This part carries a leaning high-voltage fuse insulator on the face of a wooden crossarm.

Datum: the axis of the joint bolt, at the underside of the toothed washer that lies on this part.

- Joint: one 1/2 inch carriage bolt, upright, its head below. It must not turn while the nut is tightened from above.
- The arm's face is upright, 68 mm behind the datum.
- Two 5/8 inch arm bolts lie 42 and 125 mm above the datum.
- Alternatively one 3/8 inch carriage bolt holds it, at any of several heights between 157 and 189 mm.
- The insulator's upper half leans away from the arm, its lower half towards it.
- Load: 55 N m from weight and the pull of the leads, plus a blow of up to 80 N m when the fuse falls open.
- Outdoors for 30 years; 20,000 a year.

The load is nearly all bending, so a flat bar bent once into an L does the job. The upright rises from the joint, on the side where the insulator leans away.

The bar is S235, 44.5 × 9.53 mm, laser cut, bent and galvanised. The inside bend radius of 12 mm exceeds the thickness, and all holes stay clear of the bend. A 13.5 mm square hole holds the joint bolt's neck. The pole bolts get 17.5 mm holes. Five 10.3 mm squares, set on their corners 8 mm apart, merge into a toothed slot that holds the smaller bolt's neck at each height. The laser cuts it without special punches.

Across a pole hole the section modulus is 27 × 9.53² / 6 = 409 mm³. Weight and leads alone give 134 MPa there. With the blow, 135 N m would give 330 MPa, over the 235 MPa yield at the surface. The full bar sees 200 MPa. The blow needs a test.

CAD program (FreeCAD, mm):

```python
"""Bracket.

The origin is the insulator's middle, with z up and x away from the arm.
The brief's datum lies at x = -95, y = 0, z = 24.9.
"""

import math

import FreeCAD as App
import Part
from FreeCAD import Vector

SQUARE_HOLE = 10.3
PAD_X = -95
PAD_Z = 26
PAD_HOLE = 13.5
BRACKET_T, BRACKET_W, BRACKET_X, BRACKET_TOP = 9.53, 44.5, -158, 229
TOOTH_T = 1.1
POLE_HOLE, POLE_HOLES = 17.5, (66.5, 149.5)  # for 5/8 inch pole bolts
NOTCH_Z, NOTCH_PITCH, NOTCHES = 182, 8, 5  # for the neck of a 3/8 inch carriage bolt
FOOT_Z = PAD_Z - TOOTH_T - BRACKET_T / 2
FOOT_END = PAD_X + 21
BEND_R = 12  # inside the bend
REACH = 6


def strap(thick, width):
    """A strip bent from the upright into the foot."""
    def point(x, z):
        return Vector(x, -width / 2, z)

    x0, x1 = BRACKET_X - thick / 2, BRACKET_X + thick / 2
    z0, z1 = FOOT_Z - thick / 2, FOOT_Z + thick / 2
    cx, cz = x1 + BEND_R, z1 + BEND_R
    outer = (BEND_R + thick) * math.sqrt(0.5)
    inner = BEND_R * math.sqrt(0.5)
    curves = [
        Part.LineSegment(point(x0, BRACKET_TOP), point(x0, cz)),
        Part.Arc(point(x0, cz), point(cx - outer, cz - outer), point(cx, z0)),
        Part.LineSegment(point(cx, z0), point(FOOT_END, z0)),
        Part.LineSegment(point(FOOT_END, z0), point(FOOT_END, z1)),
        Part.LineSegment(point(FOOT_END, z1), point(cx, z1)),
        Part.Arc(point(cx, z1), point(cx - inner, cz - inner), point(x1, cz)),
        Part.LineSegment(point(x1, cz), point(x1, BRACKET_TOP)),
        Part.LineSegment(point(x1, BRACKET_TOP), point(x0, BRACKET_TOP)),
    ]
    face = Part.Face(Part.Wire([c.toShape() for c in curves]))
    return face.extrude(Vector(0, width, 0))


def disc(x, y, d):
    return Part.makeCylinder(d / 2, 2 * REACH, Vector(x, y, -REACH))


def square(x, y, size, angle=0):
    """A square punch with rounded corners, turned about its own axis."""
    body = Part.makeBox(size, size, 2 * REACH, Vector(-size / 2, -size / 2, -REACH))
    body = body.makeFillet(0.8, [e for e in body.Edges if e.BoundBox.ZLength > REACH])
    place = App.Placement(Vector(x, y, 0), App.Rotation(Vector(0, 0, 1), angle))
    return body.transformed(place.toMatrix())


def round_end(end, radius):
    """What to cut away to leave a strap with a round end."""
    body = Part.makeBox(radius + 1, 2 * BRACKET_W, 2 * REACH, Vector(end - radius, -BRACKET_W, -REACH))
    return body.cut(disc(end - radius - 0.01, 0, 2 * radius))


# Mid-planes of the straights: x runs up the upright and out along the foot
upright = App.Placement(Vector(BRACKET_X, 0, 0), App.Rotation(Vector(0, 1, 0), -90))
foot = App.Placement(Vector(0, 0, FOOT_Z), App.Rotation())

cuts = [(upright, disc(z, 0, POLE_HOLE)) for z in POLE_HOLES]
for k in range(NOTCHES):
    cuts.append((upright, square(NOTCH_Z + k * NOTCH_PITCH, 0, SQUARE_HOLE, 45)))
cuts.append((foot, square(PAD_X, 0, PAD_HOLE)))
cuts.append((upright, round_end(BRACKET_TOP, 32)))
cuts.append((foot, round_end(FOOT_END, 23)))

part = strap(BRACKET_T, BRACKET_W)
for plane, tool in cuts:
    part = part.cut(tool.transformed(plane.toMatrix()))

result = part.removeSplitter()
Part.show(result)
```
